This screw clamps a small switch in a cylinder's groove by pushing on the groove's floor and so lifting the switch against the groove's lips. Measured from the switch's underside, the floor is 0.7 mm below, an M2 threaded sleeve runs from 0 to 3 mm, and a recess 2.8 mm across has its floor at 4.0 mm and its mouth at 4.9 mm. Users turn it with a small flat screwdriver, to 0.05 N m, and may loosen it many times in damp workshop air; 50,000 a year.

The tip must do the clamping, so the head may never reach the recess's floor. From groove floor to recess floor is 4.7 mm; the shank is 5.2 mm long, which keeps the head 0.5 mm clear.

At 0.05 N m an M2 thread presses with about 0.05 / (0.2 x 0.002) = 125 N, or 60 MPa over its 2.07 mm² section. Stainless steel 304 carries that and doesn't rust. The form suits cold heading with a rolled thread, which wastes no metal at this number.

The head is 2.6 mm across, to enter the 2.8 mm recess, and 0.7 mm high with a rounded edge. Its slot is 0.5 mm wide and 0.4 mm deep, which leaves 0.3 mm of head below. A 0.3 mm chamfer at the tip starts the thread.

CAD program (FreeCAD, mm):

```python
"""Slim switch screw. Its tip bears on the groove's floor and lifts the switch against the lips. Z = 0 is under the head."""

import FreeCAD as App
import Part
from FreeCAD import Vector

CHAMFER = 0.3
SLIM_THREAD = 2
SLIM_HEAD_D, SLIM_HEAD_H, SLIM_HEAD_R, SLIM_SCREW_L, SLOT_W, SLOT_DEPTH = 2.6, 0.7, 0.5, 5.2, 0.5, 0.4


def ring_edges(part, d, z):
    """The circular edges of diameter d at height z."""
    return [e for e in part.Edges if isinstance(e.Curve, Part.Circle) and abs(2 * e.Curve.Radius - d) < 1e-3 and abs(e.Curve.Center.z - z) < 1e-3]


thread = Part.makeCylinder(SLIM_THREAD / 2, SLIM_SCREW_L, Vector(0, 0, -SLIM_SCREW_L))
head = Part.makeCylinder(SLIM_HEAD_D / 2, SLIM_HEAD_H)
screw = thread.fuse(head).removeSplitter()
screw = screw.makeChamfer(CHAMFER, ring_edges(screw, SLIM_THREAD, -SLIM_SCREW_L))
screw = screw.makeFillet(SLIM_HEAD_R, ring_edges(screw, SLIM_HEAD_D, SLIM_HEAD_H))
slot = Part.makeBox(SLIM_HEAD_D, SLOT_W, SLOT_DEPTH, Vector(-SLIM_HEAD_D / 2, -SLOT_W / 2, SLIM_HEAD_H - SLOT_DEPTH))
screw = screw.cut(slot)

result = screw
Part.show(result)
```
